The same wheel is used twice in each register, so 1,200 a year. Each is driven by an 8-leaf pinion and must reduce by 5.5:1, at under 2 rpm and with hardly any load.

The pinion has module 0.8, 20° pressure angle, profile shift 0.5 and a tip diameter of 8.5 mm; the centres are 21.5 mm apart. Each wheel is pressed on a knurled arbor seat of 5.04 mm against a shoulder. The shorter seat is 5.15 mm long. One wheel is fitted with its hub up, the other with its hub down.

The frame's walls are 20 mm from the arbors' axis on both sides. The two wheels overlap, with the lower faces of their rims 2.7 mm apart, and each arbor floats 0.3 mm in all. Keep them from touching. There is oil, and now and then salt water.

The ratio gives 8 x 5.5 = 44 teeth, and the centre distance asks for a profile shift of 0.45. The wheel comes out 37.4 mm across, 1.3 mm clear of each wall.

The rim is 2 mm thick. Of the 2.7 mm between the two lower faces, 0.7 mm is left as a gap, and 0.4 mm when one arbor floats fully up and the other down.

A bare 2 mm disc would sit crooked on a 5 mm arbor, and its edge would then wobble 18 mm out. So a hub, 8 mm across, makes the bore 5 mm long, which also just suits the shorter seat. Both ends of the bore are chamfered, so the wheel can be pressed on either way up.

It is free-cutting brass from bar. Hub, rim and bore are turned in one chucking, so that they run true, and the teeth are then hobbed.

The part in FreeCAD (millimetres):

```python
"""Large wheel."""

import FreeCAD as App
import Part
from FreeCAD import Vector
from math import acos, cos, pi, radians, sin, tan

EDGE = 0.2


class Gear:
    def __init__(self, module, teeth, shift, tip):
        self.module = module
        self.teeth = teeth
        self.shift = shift
        self.tip = tip


PRESSURE, BACKLASH = 20, 0.08
LARGE_WHEEL = Gear(0.8, 44, 0.45, 37.4)
WHEEL_T = 2
WHEEL_L = 5
HUB_D = 8
SEAT_D = 5


def spline(points):
    curve = Part.BSplineCurve()
    curve.interpolate(points)
    return curve.toShape()


def toothed(gear):
    """Involute outline with a tooth on +X."""
    pitch_r = gear.module * gear.teeth / 2
    base, root, tip = pitch_r * cos(radians(PRESSURE)), pitch_r + (gear.shift - 1.25) * gear.module, gear.tip / 2
    thickness = gear.module * (pi / 2 + 2 * gear.shift * tan(radians(PRESSURE))) - BACKLASH

    def involute(r):
        angle = acos(min(base / r, 1))
        return tan(angle) - angle

    def flank(r, tooth, side):
        angle = 2 * pi * tooth / gear.teeth + side * (thickness / 2 / pitch_r + involute(pitch_r) - involute(r))
        return Vector(r * cos(angle), r * sin(angle), 0)

    def polar(r, tooth):
        angle = 2 * pi * tooth / gear.teeth
        return Vector(r * cos(angle), r * sin(angle), 0)

    foot = max(base, root + 0.3 * gear.module)
    edges = []
    for tooth in range(gear.teeth):
        edges += [
            spline([flank(foot + (tip - foot) * f, tooth, -1) for f in (0, 0.1, 0.3, 0.6, 1)]),
            Part.Arc(flank(tip, tooth, -1), polar(tip, tooth), flank(tip, tooth, 1)).toShape(),
            spline([flank(foot + (tip - foot) * f, tooth, 1) for f in (1, 0.6, 0.3, 0.1, 0)]),
            Part.Arc(flank(foot, tooth, 1), polar(root, tooth + 0.5), flank(foot, tooth + 1, -1)).toShape(),
        ]
    return Part.Wire(edges)


gear = LARGE_WHEEL
bore = SEAT_D
length = WHEEL_L

hub = Part.makeCylinder(HUB_D / 2, length)

wheel = Part.Face(toothed(gear)).extrude(Vector(0, 0, WHEEL_T))
wheel = wheel.fuse(hub).cut(Part.makeCylinder(bore / 2, length)).removeSplitter()

bore_edges = [
    e for e in wheel.Edges
    if isinstance(e.Curve, Part.Circle) and abs(e.Curve.Radius - bore / 2) < 1e-6
]
result = wheel.makeChamfer(EDGE, bore_edges)
Part.show(result)
```
